A toy robot carries dumbbells that look like stacks of four shrinking discs. Each end is a hollow shell made of a base, which faces the fist, and this cap. Heights are from the joint between them, at the first disc's widest line.

- The ABS base is 35.4 mm across, with a lip 32.3 mm in diameter and 0.5 mm high that enters the cap.
- Inside, leave room for a springy bush 9.5 mm across and 8 mm high, and for a 7 mm bar whose tip reaches 10.2 mm.
- The robot's torso passes 22 mm from the bar's axis.
- A small motor swings the dumbbell, so it should be light.
- Children must not be able to open the joint.
- Black, unpainted; 400,000 a year.

Light weight and a closed joint lead to a thin ABS shell welded to its ABS base. No screw or glue is needed, and nothing can be undone by a child.

The discs measure 35.4, 29, 24.2 and 19.4 mm, then a 7.8 mm bar end, 20.7 mm high in all. The largest has a radius of 17.7 mm and clears the torso by over 4 mm. The discs' rounded edges leave grooves between them, which would lock the part in a mould that opened along the axis. The outer form is therefore made by two halves that part through the axis, and a slide forms the hollow.

The hollow follows the steps outside, with about 2 mm of wall at the sides of the three smaller discs and 1.4 mm at the largest, so that no disc is a thick lump. It leaves ample room for the bush and the bar's tip. At the joint it opens to just over 32.4 mm, which centres the lip for welding.

CAD program (build123d, mm):

```python
"""Weight cup."""

import functools
import math
from build123d import *

LEAN = math.tan(math.radians(2))  # faces that show
DISCS = [(35.4, 6), (29, 4.7), (24.2, 4.7), (19.4, 4.6)]
BAR_END = (7.8, 3.7)


def outline(corners, inset=0.0):
    """A closed polygon through corners (x, y) or (x, y, radius), moved inward by inset."""
    if sum(a[0] * b[1] - b[0] * a[1] for a, b in zip(corners, [*corners[1:], corners[0]])) < 0:
        corners = corners[::-1]
    spots, turns = [Vector(c[0], c[1]) for c in corners], []
    for k, c in enumerate(corners):
        a, b = (spots[k] - spots[k - 1]).normalized(), (spots[(k + 1) % len(spots)] - spots[k]).normalized()
        bend, mitre = math.atan2(a.cross(b).Z, a.dot(b)), Vector(-a.Y - b.Y, a.X + b.X) / (1 + a.dot(b))
        tip = spots[k] + mitre * inset
        if len(c) > 2 and c[2]:
            r = max(c[2] - math.copysign(1, bend) * inset, 0.15)
            back = r * math.tan(abs(bend) / 2)
            turns.append((tip - a * back, tip + (b - a).normalized() * r * (1 / math.cos(bend / 2) - 1), tip + b * back))
        else:
            turns.append((tip,))
    edges = []
    for here, there in zip(turns, [*turns[1:], turns[0]]):
        edges += [Edge.make_three_point_arc(*here)] if len(here) > 1 else []
        edges.append(Edge.make_line(here[-1], there[0]))
    return Wire(edges)


def turned(profile, at=(0, 0)):
    """A profile (r, z) or (r, z, corner radius) revolved about Z."""
    return Pos(at[0], at[1]) * Solid.revolve(Plane.XZ * Face(outline(profile)), 360, Axis.Z)


@functools.cache
def weight_room():
    """The hollow of a dumbbell's cup, which stands on the widest line of the first disc."""
    profile, z = [(0, -0.4), (DISCS[0][0] / 2 - 1.4, -0.4), (DISCS[0][0] / 2 - 1.5, 0.6), (DISCS[0][0] / 2 - 2.6, 1.5)], DISCS[0][1] / 2
    for d, t in DISCS[1:]:
        profile += [(d / 2 - 2.1, z - 1.5), (d / 2 - 2.2, z + t - 2.2), (d / 2 - 2.9, z + t - 1.5)]
        z += t
    return turned([*profile, (BAR_END[0] / 2 - 1.5, z - 1.5), (BAR_END[0] / 2 - 1.6, z + BAR_END[1] - 1.5), (0, z + BAR_END[1] - 1.5)])


@functools.cache
def weight_skin():
    r, z = DISCS[0][0] / 2, DISCS[0][1] / 2
    with BuildPart() as skin:
        add(turned([(0, 0), (r, 0), (r, z, z - 0.1), (0, z + LEAN * r / 2)]))
        for d, t in DISCS[1:]:
            add(turned([(0, z - 0.6), (d / 2, z - 0.6, 2.5), (d / 2, z + t, 2.5), (0, z + t + LEAN * d / 4)]))
            z += t
        add(turned([(0, z - 1), (BAR_END[0] / 2, z - 1), (BAR_END[0] / 2 - 0.1, z + BAR_END[1], 0.8), (0, z + BAR_END[1] + 0.1)]))
    return skin.part


skin = weight_skin()
room = weight_room()
flipped = False

with BuildPart() as half:
    add(skin)
    add(room, mode=Mode.SUBTRACT)
    if flipped:
        mirror(about=Plane.XY, mode=Mode.REPLACE)

result = half.part
```
